Lower half of a survey drone's centre body. Stations are mm behind the nose, heights from the chord plane.

- Outside: the given wing-body surface below the chord plane, flat at height -69, with room for the motor duct behind station 690.
- Meets the upper half on the chord plane, and a root rib 169 mm off centre on each side.
- Two upright frames are glued in, with outer faces 58 mm off centre. Each has a window for leads, 22 × 22 mm, at station 454, height 0.
- Carbon sleeves cross at height 0: 22 mm at station 425, 14 mm at 535.
- Motor duct: neck 60 mm across, stations 658 to 690, with a side key 4 × 3 mm on each side.
- Camera glass 48 × 2 mm at station 372, flush below; the view needs 38 mm.
- A tilting camera enters from below, stations 36 to 102, 64 mm wide. A clear chin window, stuck on the skin, then shuts the opening.
- Rod antenna 8 × 76 mm at station 635, right side, fitted from below.
- Arming switch at station 495, 100 mm left of centre, fitted from below: barrel 9.5 mm, rim 14 mm, seated at height -31.
- A tow hook 1.9 mm thick lies on each rib's inner face and reaches out below the skin; its M3 nuts are at stations 345 and 385, height -8.
- A three-pin socket 10 × 6 mm reaches in through each rib at station 482, height 0, to 156 mm off centre.
- Lands on wet grass at up to 9 kg.
- 300 a year.

A body that lands on its belly should give and spring back, and this one is a double-curved shell, so I mould it in foam. Parting on the chord plane opens the inside upward and leaves the outside free to draw down.

The shell is cored to 5.5 mm, and 4.5 mm over the flat belly. Round the duct's neck it thins to 3.4 mm at station 690. Two long walls, 3.5 mm thick at the joint, back the frames. Their inner faces are square, because a drafted face would leave a wedge of glue; the other faces have 2° of draft. Webs about 7 mm wide support the sleeves from below, out to the ribs.

The glass sits in a rebate 2 mm deep, under a thickened ring that leaves a 3.5 mm ledge. The antenna's groove is open below, so the rod presses in from outside. It runs right up to the chord plane, where the upper half closes it, and the rod lies level with the joint, its axis at height -4. The skin rises outward: under a roof of foam, with its axis at -11.5, the rod would be only half sunk 100 mm off centre, and its outer end would stand 8 mm out, where grass can catch it. Now the rod reaches down to -8, where the skin at its outer end is at about -7.5, so it stands out by 0.5 mm at most. The groove is square at the top, because a round one would end in edges thinner than the 3 mm that the foam needs to fill. It cuts this half through over a length of 85 mm, so the strip behind it hangs on at its two ends until the upper half is glued on. At the nose, a 7 mm lip of foam stays above the camera's view and ties the two sides together.

CAD program (CadQuery, mm):

```python
"""Lower body."""

import math
import cadquery as cq

ROWS = [(0, 0, 725, 80, 72, 1), (30, 14, 718, 77, 71, 1), (60, 52, 700, 68, 66, 1), (90, 108, 684, 54, 50, 0.8),
        (120, 166, 671, 40, 32, 0.4), (150, 210, 663, 33, 23, 0.1), (172, 230, 660, 31, 21, 0), (310, 311, 682, 27, 18, 0),
        (525, 438, 740, 23, 15, 0), (940, 683, 912, 16, 10, 0), (1028, 735, 952, 14, 9, 0)]
CHORD = (0, 1.25, 5, 10, 20, 30, 40, 55, 70, 85, 100)
WING_TOP = (0, 22, 48, 68, 92, 100, 97, 80, 54, 26, 0)
WING_BOTTOM = (0, 30, 58, 78, 96, 100, 100, 100, 85, 50, 0)
BODY_TOP = (0, 20, 43, 61, 85, 97, 99, 87, 63, 32, 0)
BODY_BOTTOM = (0, 24, 52, 74, 95, 100, 100, 96, 70, 36, 0)
SPINE, SPINE_HALF = (0, 0, 0, 0, 0, 0, 2, 8, 13, 14, 0), 50  # the ridge that runs into the motor fairing
TRAILING_EDGE = 4
BODY_EDGE = 6.2  # each half of the body needs 3 to fill
WASHOUT, WASHOUT_FROM, TWIST_AT = 2, 525, 0.6
SEAM, TIP, BELLY = 172, 1028, -69
FAIRING = [(26, 560), (33, 600), (36, 640), (33.5, 690), (30, 736)]  # radius, station
(COWL_R, COWL_AT), (TAIL_R, TAIL) = FAIRING[-2:]
BODY_WALL, WING_WALL, WEB = 5.5, 4.5, 6  # the shop's foam is five times as dense as bead foam, so the mouldings are cored
DRAFT = 2  # of the webs, blocks and walls in the foam, which are thinnest on the parting plane
PLY = 3
PLAY = 0.2
GLUE = 0.1
HATCH_REAR = 612
MAIN_AT = 425
MAIN_SLEEVE = 22
REAR_AT = 535
REAR_SLEEVE = 14
PLUG_AT = 482
PLUG_W = 10
PLUG_H = 6
SOCKET_L = 16
HOOK_T = 1.9
HOOK_BOLTS = (345, 385)
HOOK_BOLT_Z = -8
PLATE_FROM = 320
PLATE_HALF = 22
WHIP_AT, WHIP_Z, WHIP_FROM, WHIP_TO, WHIP_D = 635, -4, -62, -138, 8  # the rod lies level with the chord plane
FRAME_X = 55
WALL_T = 3.5
BULKHEAD_AT = 102
WINDOW_AT, WINDOW_L, WINDOW_H = 454, 22, 22
SWITCH, SWITCH_D, SWITCH_L, SWITCH_WELL = (100, 495, -31), 9.5, 12, 16  # under the left shoulder
MAPPER_AT = 372
GLASS_D = 48
GLASS_T = 2
GLASS_LEDGE = 3.5
LENS_HOLE = 38
PITOT_IN = 52
CHIN_LIP = 7
TILT_AT = 68
NOSE_SLOT = 32
RING_NECK_L = 32
RING_KEY = (4, 3)
cos = lambda angle: math.cos(math.radians(angle))
tan = lambda angle: math.tan(math.radians(angle))
BODY_HALF = SEAM - PLY
BAY_HALF = FRAME_X + PLY
TUBES = ((MAIN_AT, MAIN_SLEEVE), (REAR_AT, REAR_SLEEVE))


def smooth(xs, ys, x):
    """The value at x on a curve through the points, which never overshoots them."""
    rates = [(b - a) / (q - p) for p, q, a, b in zip(xs, xs[1:], ys, ys[1:])]
    slopes = [rates[0], *(2 * a * b / (a + b) if a * b > 0 else 0 for a, b in zip(rates, rates[1:])), rates[-1]]
    k = min(max(sum(knot <= x for knot in xs) - 1, 0), len(rates) - 1)
    h = xs[k + 1] - xs[k]
    t = (x - xs[k]) / h
    return (1 + 2 * t) * (1 - t) ** 2 * ys[k] + t * (1 - t) ** 2 * h * slopes[k] + t * t * (3 - 2 * t) * ys[k + 1] + t * t * (t - 1) * h * slopes[k + 1]


def row(x):
    spans, *columns = zip((-ROWS[1][0], *ROWS[1][1:]), *ROWS)
    return [smooth(spans, column, abs(x)) for column in columns]


def station(x, share):
    front, rear = row(x)[:2]
    return front + (rear - front) * share


def twist(x, y):
    """How far the washout lifts the chord line."""
    return (y - station(x, TWIST_AT)) * tan(WASHOUT * max(abs(x) - WASHOUT_FROM, 0) / (TIP - WASHOUT_FROM))


def skin(x, y, side):
    """The height of the upper (side 1) or lower (side -1) skin."""
    front, rear, top, bottom, share = row(x)
    u = max((y - front) / (rear - front), 0)
    ordinate = lambda table: smooth([math.sqrt(c / 100) for c in CHORD], table, math.sqrt(u))
    wing, body, height = (WING_TOP, BODY_TOP, top) if side > 0 else (WING_BOTTOM, BODY_BOTTOM, bottom)
    spine = ordinate(SPINE) * cos(90 * min(abs(x) / SPINE_HALF, 1) ** 1.3) ** 2 * (side > 0)
    edge = TRAILING_EDGE + (BODY_EDGE - TRAILING_EDGE) * min(max((WASHOUT_FROM - abs(x)) / (WASHOUT_FROM - SEAM), 0), 1)
    blunt = edge / 2 * max(u / 0.4 - 1.5, 0) ** 2
    return twist(x, y) + side * (height * (ordinate(wing) * (1 - share) + ordinate(body) * share) / 100 + spine + blunt)


def lining(x, y, side, wall=BODY_WALL):
    """The height of the inner face of that skin."""
    across, along = (skin(x + 2, y, side) - skin(x - 2, y, side)) / 4, (skin(x, y + 2, side) - skin(x, y - 2, side)) / 4
    return skin(x, y, side) - side * wall * math.hypot(1, across, along)


def slab(x0, x1, y0, y1, z0, z1):
    return cq.Workplane().box(abs(x1 - x0), abs(y1 - y0), abs(z1 - z0), centered=False).translate(
        (min(x0, x1), min(y0, y1), min(z0, z1)))


def bar(start, end, d):
    way = cq.Vector(*end) - cq.Vector(*start)
    return cq.Workplane(obj=cq.Solid.makeCylinder(d / 2, way.Length, cq.Vector(*start), way))


def rounded(half, y0, y1, z0, z1, radius):
    return slab(-half, half, y0, y1, z0, z1).edges("|Z").fillet(radius)


def drafted(x0, x1, y0, y1, reach=80):
    """A web or block of foam, which thickens from the parting plane toward both skins."""
    return (
        cq.Workplane("XY", origin=((x0 + x1) / 2, (y0 + y1) / 2, -reach))
        .rect(x1 - x0 + 2 * reach * tan(DRAFT), y1 - y0 + 2 * reach * tan(DRAFT))
        .extrude(reach, taper=DRAFT)
        .mirror("XY", union=True)
    )


def tapered(d, z0, z1):
    """A round boss or core, d across at z0, which thickens toward z1."""
    return cq.Workplane(obj=cq.Solid.makeCone(
        d / 2, d / 2 + abs(z1 - z0) * tan(DRAFT), abs(z1 - z0), cq.Vector(0, 0, z0), cq.Vector(0, 0, z1 - z0)))


def both(*solids):
    return [*solids, *(solid.mirror("YZ") for solid in solids)]


def spline(points):
    return cq.Edge.makeSpline(points, parameters=list(range(len(points))))


def airfoil(x, count=14):
    shares = [((k / count) ** 2, 1 if k > 0 else -1) for k in range(-count, count + 1)]
    points = [cq.Vector(x, station(x, share), skin(x, station(x, share), side)) for share, side in shares]
    return cq.Wire.assembleEdges([spline(points), cq.Edge.makeLine(points[-1], points[0])])


def hollow_section(x, front, rear, wall, count=10):
    stations = [front + (rear - front) * (k / count) ** 1.5 for k in range(count + 1)]
    top, bottom = ([cq.Vector(x, y, lining(x, y, side, wall)) for y in stations] for side in (1, -1))
    return cq.Wire.assembleEdges([
        spline(top), cq.Edge.makeLine(top[-1], bottom[-1]), spline(bottom[::-1]), cq.Edge.makeLine(bottom[0], top[0])])


def spaced(start, end, count):
    return [start + (end - start) * k / count for k in range(count + 1)]


def body_skin():
    return cq.Workplane(obj=cq.Solid.makeLoft([airfoil(x) for x in spaced(-BODY_HALF, BODY_HALF, 28)]))


def body_lining():
    return cq.Workplane(obj=cq.Solid.makeLoft([
        hollow_section(x, row(x)[0] + 18, station(x, 0.87), BODY_WALL)
        for x in spaced(BODY_WALL - BODY_HALF, BODY_HALF - BODY_WALL, 24)]))


def lower_hull():
    """The lower half of the blended body with the flat under its belly, and the motor's fairing as far as the motor ring."""
    cowl = [(COWL_R + 0.6, COWL_AT), (TAIL_R + 0.6, TAIL + 1)]
    fairing = (
        cq.Workplane("YZ")
        .spline([(y, -r) for r, y in FAIRING])
        .lineTo(TAIL, 0)
        .lineTo(FAIRING[0][1], 0)
        .lineTo(FAIRING[0][1], -FAIRING[0][0])
        .wire()
        .revolve(360, (0, 0, 0), (1, 0, 0))
    )
    motor = (
        cq.Workplane("XY", origin=(0, 0, -50))
        .polyline([*cowl, *[(-x, y) for x, y in cowl[::-1]]])
        .close()
        .extrude(100)
    )
    return body_skin().union(fairing).cut(motor).intersect(slab(-200, 200, -20, 800, BELLY, 0))


def bay():
    """The room in the body: the bay between two walls, and the shoulders beside it"""
    # The inner face of each wall is square, as the glued seat of its side frame
    reach, outside = 80, BAY_HALF + WALL_T
    foot = outside + reach * tan(DRAFT)
    walls = (
        cq.Workplane("XZ")
        .polyline([(BAY_HALF, -reach), (foot, -reach), (outside, 0), (foot, reach), (BAY_HALF, reach)])
        .close()
        .extrude(-TAIL)
        .cut(slab(0, 90, WINDOW_AT - WINDOW_L / 2, WINDOW_AT + WINDOW_L / 2, -WINDOW_H / 2, WINDOW_H / 2))
    )
    for y, _ in TUBES:
        walls = walls.union(drafted(BAY_HALF + WALL_T - 0.5, SEAM, y - WEB / 2, y + WEB / 2))
    walls = walls.union(drafted(SEAM - PLATE_HALF - 5, SEAM, PLATE_FROM - 5, MAIN_AT))
    belly, nose = slab(-90, 90, 0, TAIL, -90, BELLY + WING_WALL), drafted(-6, 6, 0, PITOT_IN - 12)
    sill = tapered(GLASS_D + 8, BELLY + GLASS_T + GLASS_LEDGE, BELLY).translate((0, MAPPER_AT, 0))
    switch = tapered(SWITCH_WELL + 9, SWITCH_L - 2, -30).translate(SWITCH)
    room = body_lining()
    for solid in [*both(walls), belly, nose, sill, switch]:
        room = room.cut(solid)
    return room


def body_rooms():
    """What both halves have along their joint"""
    bore = TAIL_R + GLUE
    tail = (
        cq.Workplane("YZ")
        .polyline([(596, 0), (596, -20), (HATCH_REAR + 2, -bore), (COWL_AT + 5, -bore), (COWL_AT + 5, 0)])
        .close()
        .revolve(360, (0, 0, 0), (1, 0, 0))
    )
    sleeves = [bar((-SEAM - 5, y, 0), (SEAM + 5, y, 0), d + GLUE) for y, d in TUBES]
    socket = plug_pocket(-SOCKET_L - 4, 5).translate((SEAM, PLUG_AT, 0))
    key = slab(TAIL_R - 2, TAIL_R + RING_KEY[0] + GLUE, COWL_AT - RING_NECK_L - 1, COWL_AT + 5, -RING_KEY[1] / 2 - GLUE, RING_KEY[1] / 2 + GLUE)
    return [bay(), tail, *sleeves, *both(socket, key)]


def plug_pocket(x0, x1):
    return slab(x0, x1, -(PLUG_W + PLAY) / 2, (PLUG_W + PLAY) / 2, -(PLUG_H + PLAY) / 2, (PLUG_H + PLAY) / 2)


def lower_body_form():
    """Outer solid, hollows from above, hollows from below"""
    nose = rounded(NOSE_SLOT, TILT_AT - NOSE_SLOT, BULKHEAD_AT, -90, 3, 6)  # the pilot's camera goes in here
    view = rounded(NOSE_SLOT, -20, BULKHEAD_AT, -90, -CHIN_LIP, 6)  # and looks out under a lip, through the chin window
    lens = bar((0, MAPPER_AT, BELLY + GLASS_T), (0, MAPPER_AT, -50), LENS_HOLE)
    rebate = bar((0, MAPPER_AT, -80), (0, MAPPER_AT, BELLY + GLASS_T), GLASS_D + PLAY)
    hook = slab(BODY_HALF - HOOK_T - GLUE, SEAM, HOOK_BOLTS[0] - 11, HOOK_BOLTS[1] + 11, -40, 3)
    nuts = [slab(BODY_HALF - 9, SEAM, y - 5, y + 5, HOOK_BOLT_Z - 5, 3) for y in HOOK_BOLTS]
    coax = slab(-BAY_HALF, WHIP_FROM + 18, 596, WHIP_AT + 3, WHIP_Z - 9, 3)  # the rod's lead comes up to it from below its axis
    switch = [bar((0, 0, -30), (0, 0, top), d).translate(SWITCH) for top, d in ((0, SWITCH_WELL), (SWITCH_L, SWITCH_D + GLUE))]
    half = (WHIP_D + GLUE) / 2
    whip = slab(WHIP_TO - 5, -BAY_HALF, WHIP_AT - half, WHIP_AT + half, -30, 3)  # right through; the upper half closes it
    return lower_hull(), [*body_rooms(), nose, lens, coax, *both(hook, *nuts)], [whip, rebate, view, *switch]


outer, above, below = lower_body_form()
hollows = [solid for hollow in [*above, *below] for solid in hollow.solids().vals()]

result = cq.Workplane(obj=outer.val().cut(*hollows))
```
